The body of a blown servo motor holds the stator, joins two end shields and stands on the machine bed. Lengths run from its front face; heights from the shaft axis.
- Stator: 220.3 mm across, from 47 to 397 mm; must hold 400 N m with everything at 100 °C.
- Shields: cast iron, faces 535 mm apart; spigots 222.07 by 10 mm; four M8 rods at 45° on a 242 mm circle; a 6 mm dowel 117.5 mm below the axis, 12 mm deep, at each end.
- Bed 132 mm below; M10 bolts 216 mm apart, at 77 and 477 mm.
- Side covers: inner faces 127.5 mm from the axis, with a strip left open to 30 mm above and below it; M4 screws 45 mm above and below it, at 73, 291 and 509 mm.
- Socket plate on top: 142 mm wide, underside at 121 mm, from 327 mm to the rear; four M4 screws, 45 mm to either side at 351 and 511 mm; leads pass at 443 mm, an M6 earth screw sits at 421.5 mm.
- M16 × 1.5 lifting bushes on top and both sides, at 238 mm.
- Sheds 2.8 kW to 350 m³/h of air blown lengthwise.
- 3,000 a year.

Almost everything here runs lengthwise: air, rods, feet and cover ribs. One extruded section in 6063-T6 therefore gives them all, and conducts heat well. Most fins are 3 mm thick and the tube's wall is 7 mm.

The bore is 220 mm, so the stator is shrunk in with 0.3 mm. Aluminium outgrows steel by about 0.2 mm at 100 °C; the 0.1 mm left presses with 2 MPa and holds over 6,000 N m. A broached bore has no shoulder, so two 8 mm pins stop the core.

Each end is counterbored to 222 mm by 11 mm deep, which makes the shields a light press when cold. At 100 °C the housing outgrows their iron spigots by about 0.22 mm, so the 0.07 mm press turns into 0.15 mm of play. The rods then hold the shields: tightened to 15 N m they clamp with 37 kN, whose friction at 0.15 resists about 640 N m. The rods run in 9 mm channels outside the bore. The 8 mm feet have 12 mm holes, and the fins are cut back above them for bolt and socket wrench. On top, the fins are milled down to a flat at 121 mm for the socket plate, with a 1.5 mm deep O-ring groove round the lead hole and the earth screw.

The model, in CadQuery:

```python
"""Housing. Its origin is the face that seats on the front shield; z runs rearward along the shaft, y up.

Names ending in _X or _END are stations from the front shield's mounting face, 48 mm ahead of the origin.
"""

import math
import cadquery as cq

SHAFT_HEIGHT = 132
HALF = 129                      # half the width over the covers
DIAGONALS = (45, 135, 225, 315)
SQUARE = (0, 90, 180, 270)
TAP_DRILL = {3: 2.5, 4: 3.3, 5: 4.2, 6: 5.0, 8: 6.8, 10: 8.5, 16: 14.0}
CLEAR = {3: 3.4, 4: 4.5, 5: 5.5, 6: 6.6, 8: 9.0}
RING_GROOVE_W = 2.65
RING_GROOVE_DEPTH = 1.5
EDGE_BREAK = 0.3
SPIGOT_R = 111
SPIGOT_L = 10
TIE_R = 121
TIE_BOSS_R = 7.5
DOWEL_R, DOWEL_D, DOWEL_L, DOWEL_PLAY = 117.5, 6, 24, 0.1       # underneath, one to a shield: it clocks it before the spigot grips, and backs the tie rods' friction
DOWEL_BOSS_R = 5.5
HOUSING_X, HOUSING_L = 48, 535
BORE_R, TUBE_R = 110, 117
COUNTERBORE_L, BORE_LEAD = SPIGOT_L + 1, 0.8
PAD, PAD_HALF = 121, 28         # the flats on top and under the side strips
RIB_AT, RIB_W = 45, 9           # the ribs that take the cover screws
RIB_THREAD = (10.5, 13.5)       # tapped and drilled depth
FIN_T, FIN_TIP_R, FIN_LIMIT = 3, 135, 126
FINS_AT = (34.3, 57, 67, 77)
CORNER_FIN_AT, CORNER_FIN_T, CORNER_FIN_TIP = 90, 4, 112
STRIP_TIP, STRIP_RIB_AT, STRIP_RIB_W, STRIP_PITCH = 128.5, 25.5, 5, 7.5
FOOT_T, FOOT_IN, FOOT_X = 8, 55.5, 65
FOOT_HOLES_X, FOOT_SPAN, FOOT_HOLE_D = (125, 525), 216, 12      # span and holes as IEC 132; the 400 mm lengthwise is this motor's own
FOOT_NOTCH_Y = CORNER_FIN_AT + CORNER_FIN_T / 2 + 1
BOLT_ROOM, BOLT_ROOM_AT = (44, 26, 9), (95, 84)         # the fins are cut back over each foot hole, for bolt and socket, behind the lower covers
LIFT_X = 286
BUSH_D = 21
BUSH_COLLAR = 9
BUSH_THREAD = 16
PIN_Y = 14
PIN_D = 8
PIN_FIT = 0.03
WINDOW_X = 484
WINDOW_RING = 47
LEADS_X = 491
LEADS_D = 26
EARTH_X = 469.5
SHEET = 1.5
COVER_SCREWS_X = (121, 339, 557)
PLATE_X, PLATE_HALF, PLATE_T = 375, 71, 8
PLATE_SCREWS_X = (399, 559)
CORE_X = 95
CORE_L = 350
CORE_END = CORE_X + CORE_L


def polar(r, degrees):
    return r * math.cos(math.radians(degrees)), r * math.sin(math.radians(degrees))


def lean(length, degrees):
    return length * math.tan(math.radians(degrees))


def facing(point, way):
    """A place whose z points out of the work along way."""
    return cq.Plane(origin=point, normal=way)


def turned(points):
    """Half a section, as (radius, z), revolved about z."""
    return cq.Workplane("XZ").polyline(points).close().revolve(360, (0, 0), (0, 1))


def tapped_hole(d, depth, drilled):
    """A thread of that depth in a drilled hole with its point, from z = 0 downward."""
    core = TAP_DRILL[d] / 2
    return turned([(0, 0), (d / 2, 0), (d / 2, -depth), (core, -depth), (core, -drilled), (0, -drilled - lean(core, 31))])


def reamed_hole(d, depth):
    """A blind hole of that depth with its drill's point, from z = 0 downward."""
    return turned([(0, 0), (d / 2, 0), (d / 2, -depth), (0, -depth - lean(d / 2, 31))])


def plain_hole(d, depth):
    """A flat-bottomed hole, from z = 0 downward."""
    return cq.Workplane().circle(d / 2).extrude(-depth)


def placed(tool, places):
    """A copy of the tool at each place."""
    return cq.Workplane().newObject([tool.val().moved(cq.Location(place)) for place in places])


DOWEL_AT = (0, -DOWEL_R)
STOP_PINS = [(CORE_END + PIN_D / 2, way * PIN_Y) for way in (1, -1)]


def fin_tip(at):
    return min(FIN_LIMIT, round(math.sqrt(FIN_TIP_R ** 2 - at ** 2)))


def fin(start, at, thick, tip, turn):
    """A fin with a rounded tip, on the side that lies at that turn."""
    return (
        cq.Workplane(origin=(start, at, 0))
        .box(tip - start, thick, HOUSING_L, centered=(False, True, False))
        .edges("|Z and >X").fillet(1)
        .rotate((0, 0, 0), (0, 0, 1), turn)
        .val()
    )


def housing_extrusion():
    """The extruded section. A fin is (offset from the middle, thickness, tip), standing on one of the four sides."""
    every_side = [(RIB_AT, RIB_W, HALF - SHEET), *[(at, FIN_T, fin_tip(at)) for at in FINS_AT]]
    top = [*every_side, (STRIP_RIB_AT + 1, FIN_T, FIN_LIMIT)]
    side = [*every_side, (STRIP_RIB_AT, STRIP_RIB_W, STRIP_TIP), *[(k * STRIP_PITCH, FIN_T, STRIP_TIP) for k in range(3)]]
    under = [(0, 2 * DOWEL_BOSS_R, DOWEL_R + DOWEL_BOSS_R), (STRIP_RIB_AT + 1, FIN_T, FIN_LIMIT), (FINS_AT[0] + 2, FIN_T, FIN_LIMIT), (RIB_AT + 1, FIN_T, FIN_LIMIT), (FOOT_IN + 3, 6, FIN_LIMIT + 2),
             (FINS_AT[2] + 1, FIN_T, fin_tip(FINS_AT[2])), (FINS_AT[3] + 1, FIN_T, fin_tip(FINS_AT[3]))]
    root = polar(TIE_R, DIAGONALS[0])[0]
    wall_r = (BORE_R + TUBE_R) / 2          # the fins start inside the tube's wall

    fins = []
    for turn, row in zip(SQUARE, (side, top, side, under)):
        for at, thick, tip in row:
            start = math.sqrt(wall_r ** 2 - at ** 2)
            fins += [fin(start, y, thick, tip, turn) for y in sorted({at, -at})]
        corner_tip = FIN_LIMIT + 2 if row is under else CORNER_FIN_TIP
        fins += [fin(root, y, CORNER_FIN_T, corner_tip, turn) for y in (CORNER_FIN_AT, -CORNER_FIN_AT)]

    body = cq.Workplane().circle(TUBE_R).extrude(HOUSING_L)
    body = body.union(cq.Workplane().rect(2 * PAD, 2 * PAD_HALF).extrude(HOUSING_L))
    body = body.union(cq.Workplane().rect(2 * PAD_HALF, 2 * PAD).extrude(HOUSING_L))
    for angle in DIAGONALS[:2]:
        body = body.union(cq.Workplane().slot2D(2 * (TIE_R + TIE_BOSS_R), 2 * TIE_BOSS_R, angle).extrude(HOUSING_L))
    # bored before the fins go on, and the tie rod holes after
    body = body.cut(cq.Workplane().circle(BORE_R).extrude(HOUSING_L))
    feet = (
        cq.Workplane()
        .pushPoints([(way * (HALF + FOOT_IN) / 2, FOOT_T / 2 - SHAFT_HEIGHT) for way in (1, -1)])
        .rect(HALF - FOOT_IN, FOOT_T)
        .extrude(HOUSING_L)
    )
    body = body.union(cq.Workplane().newObject([*fins, *feet.solids().vals()]))
    return (
        body
        .cut(cq.Workplane().circle(BORE_R).extrude(HOUSING_L))
        .cut(cq.Workplane().pushPoints([polar(TIE_R, a) for a in DIAGONALS]).circle(CLEAR[8] / 2).extrude(HOUSING_L))
    )


def top(x, y=0):
    return facing((y, PAD, x - HOUSING_X), (0, 1, 0))


bushes = [top(LIFT_X), *[facing((way * PAD, 0, LIFT_X - HOUSING_X), (way, 0, 0)) for way in (1, -1)]]

# at the front end the feet are cut back
housing = housing_extrusion().cut(
    cq.Workplane()
    .pushPoints([(way * (FOOT_NOTCH_Y + 20), FOOT_T / 2 - SHAFT_HEIGHT) for way in (1, -1)])
    .rect(40, FOOT_T + 2)
    .extrude(FOOT_X - HOUSING_X)
)
housing = housing.newObject(housing.faces("<Z").val().outerWire().Edges()).chamfer(EDGE_BREAK)

for end, way in ((0, 1), (HOUSING_L, -1)):
    mouth = [(0, 0), (SPIGOT_R + 1, 0), (SPIGOT_R, 1), (SPIGOT_R, COUNTERBORE_L), (BORE_R + BORE_LEAD, COUNTERBORE_L), (BORE_R - 1, COUNTERBORE_L + BORE_LEAD + 1), (0, COUNTERBORE_L + BORE_LEAD + 1)]
    housing = housing.cut(turned([(r, end + way * z) for r, z in mouth]))
    housing = housing.cut(placed(reamed_hole(DOWEL_D + DOWEL_PLAY, DOWEL_L / 2 + 2), [facing((*DOWEL_AT, end), (0, 0, -way))]))

housing = housing.cut(
    cq.Workplane(origin=(0, PAD, PLATE_X - 1 - HOUSING_X))
    .box(2 * PLATE_HALF, PLATE_T, HOUSING_L, centered=(True, False, False))
)

for way in (1, -1):
    room = cq.Plane(origin=(way * BOLT_ROOM_AT[0], -BOLT_ROOM_AT[1], -HOUSING_X), xDir=(0, 0, 1), normal=(way, 0, 0))
    housing = housing.cut(
        cq.Workplane(room)
        .pushPoints([(x, 0) for x in FOOT_HOLES_X])
        .rect(BOLT_ROOM[0], BOLT_ROOM[1])
        .extrude(HALF - BOLT_ROOM_AT[0])
        .edges("|X").fillet(BOLT_ROOM[2])
    )

housing = (
    housing
    .cut(placed(cq.Workplane().circle(BUSH_D / 2 + 0.5).extrude(BUSH_COLLAR), bushes))
    .cut(placed(plain_hole(BUSH_THREAD, 15), bushes))
    .cut(placed(plain_hole(LEADS_D, 15), [top(LEADS_X)]))
    .cut(placed(plain_hole(6, 15), [top(EARTH_X)]))
    .cut(
        cq.Workplane(top(WINDOW_X))
        .circle(WINDOW_RING / 2 + RING_GROOVE_W)
        .circle(WINDOW_RING / 2)
        .extrude(-RING_GROOVE_DEPTH)
    )
    .cut(placed(plain_hole(PIN_D - PIN_FIT, 15), [top(x, y) for x, y in STOP_PINS]))
    .cut(placed(tapped_hole(4, *RIB_THREAD), [top(x, y) for x in PLATE_SCREWS_X for y in (RIB_AT, -RIB_AT)]))
    .cut(placed(
        tapped_hole(4, *RIB_THREAD),
        [facing((way * (HALF - SHEET), y, x - HOUSING_X), (way, 0, 0)) for way in (1, -1) for y in (RIB_AT, -RIB_AT) for x in COVER_SCREWS_X],
    ))
    .cut(placed(
        plain_hole(FOOT_HOLE_D, FOOT_T + 1),
        [facing((way * FOOT_SPAN / 2, -SHAFT_HEIGHT, x - HOUSING_X), (0, -1, 0)) for way in (1, -1) for x in FOOT_HOLES_X],
    ))
)

result = housing
```
